Design the middle gear of a two-stage spur drive in a battery toy. It turns freely on a fixed steel pin, 1 mm across. Axial positions are from the gear room's inner wall; the outer wall is at 4.65 mm.
- Input: nylon pinion, 9 teeth, shift +0.3, centres 6.75 mm, from 0.15 to 2.15 mm.
- Output: nylon gear, 36 teeth, shift -0.3, centres 7.2 mm, teeth from 2.45 to 4.15 mm.
- Both have module 0.3 and 20° pressure angle. Reductions: 4:1, then 3:1.
- The output gear's axle is 2.5 mm thick and passes beside the input stage.
- Speed up to 3,000 rpm, both ways; about 1.5 N on the output teeth when stalled.
- Greased once, for life.
- 200,000 a year, two in each toy.

The ratios give 36 teeth on the input side and 12 on the output side, moulded as one piece so that no joint has to carry the torque between them. Acetal suits a gear that spins on a bare steel pin, and it makes an unlike pair with both nylon neighbours. The bore is 1.1 mm, for 0.1 mm of running play.

The large wheel is 11.3 mm across its tips. That passes the 2.5 mm axle with just under 0.3 mm to spare, so its teeth can't be much taller. Its face is 1.6 mm, inside the pinion's 2 mm. The small gear is 2.55 mm long and covers the output teeth at either end of the float.

A boss 2.8 mm across and 0.2 mm high keeps the large wheel's side off the inner wall. Overall length is 4.35 mm, which leaves 0.15 mm of float at each end.

The model, in CadQuery:

```python
"""Compound gear. z = 0 is the end of its boss, 0.15 mm from the gear room's inner wall at mid-float, and z points to the outer wall. GEAR_ROOM gives both walls from the toy's middle."""

import math
import cadquery as cq

MODULE, BACKLASH, SHIFT = 0.3, 0.03, 0.3
WHEEL_TEETH, STEP_TEETH = 36, 12
ADDENDUM, DEDENDUM = {STEP_TEETH: 1.03, WHEEL_TEETH: 1.2}, 1.5  # in modules
RUNNING = 0.1
GEAR_ROOM = (18.25, 22.9)
GEAR_FLOAT = 0.15
GEAR_X = GEAR_ROOM[0] + GEAR_FLOAT
WHEEL_FACE = 1.6
THRUST = 0.2
GEAR_PIN = (1, 6)


def turned(*profile):
    """A solid of revolution about z from (radius, z) corners."""
    return cq.Workplane("XZ").polyline(profile).close().revolve(360, (0, 0, 0), (0, 1, 0))


def gear(teeth, shift, z, width, phase=0):
    """Involute teeth of 20 degrees, one of them on +x unless turned by phase pitches."""
    pressure, pitch = math.radians(20), MODULE * teeth / 2
    base, root, tip = pitch * math.cos(pressure), pitch + MODULE * (shift - DEDENDUM), pitch + MODULE * (shift + ADDENDUM[teeth])
    involute = lambda angle: math.tan(angle) - angle
    thick = MODULE * (math.pi / 2 + 2 * shift * math.tan(pressure)) - BACKLASH
    half = lambda r: thick / pitch / 2 + involute(pressure) - involute(math.acos(min(base / r, 1)))
    middle = (base + tip) / 2

    def at(r, way, k):
        angle = 2 * math.pi * (k + phase) / teeth + way * half(r)
        return r * math.cos(angle), r * math.sin(angle)

    outline = cq.Workplane("XY", origin=(0, 0, z)).moveTo(*at(root, 1, -1))
    for k in range(teeth):
        outline = (
            outline.lineTo(*at(root, -1, k))
            .lineTo(*at(base, -1, k))
            .threePointArc(at(middle, -1, k), at(tip, -1, k))
            .lineTo(*at(tip, 1, k))
            .threePointArc(at(middle, 1, k), at(base, 1, k))
            .lineTo(*at(root, 1, k))
        )
    return outline.close().extrude(width)


def gear_bore(d, length):
    return turned((0, 0), (d / 2 + 0.1, 0), (d / 2, 0.2), (d / 2, length), (0, length))


length = GEAR_ROOM[1] - GEAR_FLOAT - GEAR_X
result = (
    cq.Workplane("XY")
    .circle(1.4)
    .extrude(THRUST)
    .union(gear(WHEEL_TEETH, -SHIFT, THRUST, WHEEL_FACE))
    .union(gear(STEP_TEETH, SHIFT, THRUST + WHEEL_FACE, length - THRUST - WHEEL_FACE, 0.5))
    .cut(gear_bore(GEAR_PIN[0] + RUNNING, length))
)
```
